- The wearer's grip for opening a thigh strap, with one hand and by feel. Two per exoskeleton, 1,600 a year.
- Datum: centre of a latching fastener on the thigh pad's face; x away from the strap, z off the pad.
- Fastener: the loose half is 16 × 16 mm, from z = 1.5 to 9.7, with an M3 thread on its axis. It slides off along y, and the buckle must not turn on it.
- Strap: webbing 38 mm wide and 1.2 thick, sewn on permanently, arriving from −x.
- Load: up to 55 N from the strap along x, at every stride.
- Sweat, rain, knocks against furniture.

An older hand needs something large to push, so the buckle is a cap 50 mm long and up to 60 mm high over the fastener, with rounded edges and a dimple in the middle. Moulded PA6-GF30 gives the strength with 2 mm walls.

An 11 mm boss seats on the fastener, and a countersunk M3 screw holds it, 0.8 mm below the surface. Two ribs reach 2.5 mm down its sides with 0.15 mm of play each, so the cap can't turn.

The strap is sewn round a bar at the end, between two 3 mm ears that are 39 mm apart. There is 2 mm between bar and cap for the webbing. The bar is 4.5 mm deep along the pull and 3.6 mm thick: 55 N × 39 mm / 8 = 268 N mm, or about 28 MPa on the 9.6 mm³ that its draft and rounded corners leave. The mould is gated in this bar, so that no weld line crosses it.

The bar's two lower edges are rounded by 0.5 mm, because the strap bends round them at every stride. Sharp edges would lie on the parting line, and their flash would saw at the webbing. The mould's lower half forms the roundings, so the parting line runs 0.5 mm higher, along the bar's flat sides. Flash there is scraped off before the strap is sewn on.

The part in build123d (millimetres):

```python
"""Thigh buckle. A grip on the fastener, which two ribs keep from turning; the strap is sewn round the bar at its end."""

from math import copysign, radians, tan
from build123d import *

DRAFT = 1
CLEAR = {2: 2.2, 2.5: 2.9, 3: 3.4, 4: 4.5}
BASE_DEPTH = 24
RIB_T = 1.3
BUCKLE_ENDS = (-23, 27)
BUCKLE_H = (47, 60)
BUCKLE_Z = (5, 13.5)
BUCKLE_WALL = 2
BUCKLE_SINK, BUCKLE_BAR_X, BUCKLE_BAR_W, BUCKLE_EAR = 0.8, -26.5, 4.5, (3, 5)  # the dimple over its screw; the strap's bar between two ears
SNAP_W = 16
SNAP_H = 9.7
THIGH_STRAP_W = 38
WEB_T = 1.2
BAR = 3
LOOP = 2.4


def outline(corners):
    """A face through corners (x, y), each rounded if it has a radius as its third number."""
    with BuildSketch() as sketch:
        Polygon(*[c[:2] for c in corners], align=None)
        for x, y, r in (c for c in corners if len(c) > 2):
            fillet(sketch.vertices().sort_by_distance((x, y, 0))[0], r)
    face = sketch.face()
    return face if face.normal_at().Z > 0 else -face


def inset(corners, by):
    """The corners of a counter-clockwise outline, moved in by a wall."""
    moved = []
    for before, corner, after in zip(corners[-1:] + corners, corners, corners[1:] + corners[:1]):
        a, b = ((Vector(q[:2]) - Vector(p[:2])).normalized() for p, q in ((before, corner), (corner, after)))
        at = Vector(corner[:2]) + Vector(-a.Y - b.Y, a.X + b.X) * (by / (1 + a.dot(b)))
        moved.append((at.X, at.Y, *(r - copysign(1, a.cross(b).Z) * by for r in corner[2:])))
    return moved


def pin(d, at, length, taper=0, along=(0, 0, 1)):
    """A round boss or core pin that starts at a point and narrows by its draft."""
    plane = Plane(at, z_dir=along)
    return Solid.make_cone(d / 2, d / 2 - length * tan(radians(taper)), length,
                           plane) if taper else Solid.make_cylinder(d / 2, length, plane)


def band(x0, x1, width, radius=0):
    return [(x, y, *[radius] * bool(radius)) for x, y in ((x0, -width / 2), (x1, -width / 2), (x1, width / 2), (x0, width / 2))]


def rib(centre, size, way, foot):
    """A drafted rib that starts at a height and runs up (1) or down (-1), thickening; only what lies in the cap's hollow is kept."""
    with BuildPart() as web:
        with BuildSketch(Plane((*centre, way * foot), x_dir=(1, 0, 0), z_dir=(0, 0, way))):
            Rectangle(*size)
        extrude(amount=BASE_DEPTH, taper=-0.5)
    return web.part


def buckle_body(wall):
    (tail, nose), near, far = BUCKLE_ENDS, BUCKLE_H[1] / 2, BUCKLE_H[0] / 2
    with BuildPart() as body:
        plan = [(tail, -far, 4), (-4, -near, 30), (nose, -near, 11), (nose, near, 11), (-4, near, 30), (tail, far, 4)]
        extrude(Pos(0, 0, BUCKLE_Z[0]) * outline(inset(plan, wall)), BUCKLE_Z[1] - BUCKLE_Z[0] - wall, taper=4)
        fillet(body.faces().sort_by(Axis.Z)[-1].edges(), 3 - wall)
    return body.part


BAR_H, BAR_END = 2 * LOOP - WEB_T, BUCKLE_BAR_X + BAR / 2

inner, bar_out = THIGH_STRAP_W / 2 + 0.5, BAR_END - BUCKLE_BAR_W
keys = [rib((way * (SNAP_W + RIB_T + 0.3) / 2, 0), (RIB_T, SNAP_W - 2), 1, SNAP_H - 2.5) for way in (-1, 1)]
with BuildPart() as buckle:
    add(buckle_body(0))
    with BuildSketch(Plane.XY.offset(BUCKLE_Z[0])):
        for way in (-1, 1):
            add(Pos(0, way * (inner + BUCKLE_EAR[0] / 2)) * outline(band(bar_out, BUCKLE_ENDS[0] + 4, BUCKLE_EAR[0], 0.8)))
    extrude(amount=BUCKLE_EAR[1], taper=2)
    with BuildSketch(Plane.XZ):
        # the strap bends round the lower edges too: the mould's lower half rounds them
        add(Pos(0, BUCKLE_Z[0]) * outline([(bar_out, 0, 0.5), (BAR_END, 0, 0.5), (BAR_END - 0.2, BAR_H, 1.3), (bar_out + 0.2, BAR_H, 1.3)]))
    extrude(amount=inner + 1, both=True)
    add(buckle_body(BUCKLE_WALL).cut(pin(11, (0, 0, SNAP_H), BUCKLE_Z[1], -DRAFT), *keys), mode=Mode.SUBTRACT)
    fillet(buckle.edges().filter_by(GeomType.CIRCLE).filter_by(lambda e: e.is_closed).sort_by(Axis.Z)[-1], 0.6)
    with Locations((0, 0, BUCKLE_Z[1])):
        CounterSinkHole(CLEAR[3] / 2, 6.72 / 2 + BUCKLE_SINK, counter_sink_angle=90)

result = buckle.part
```
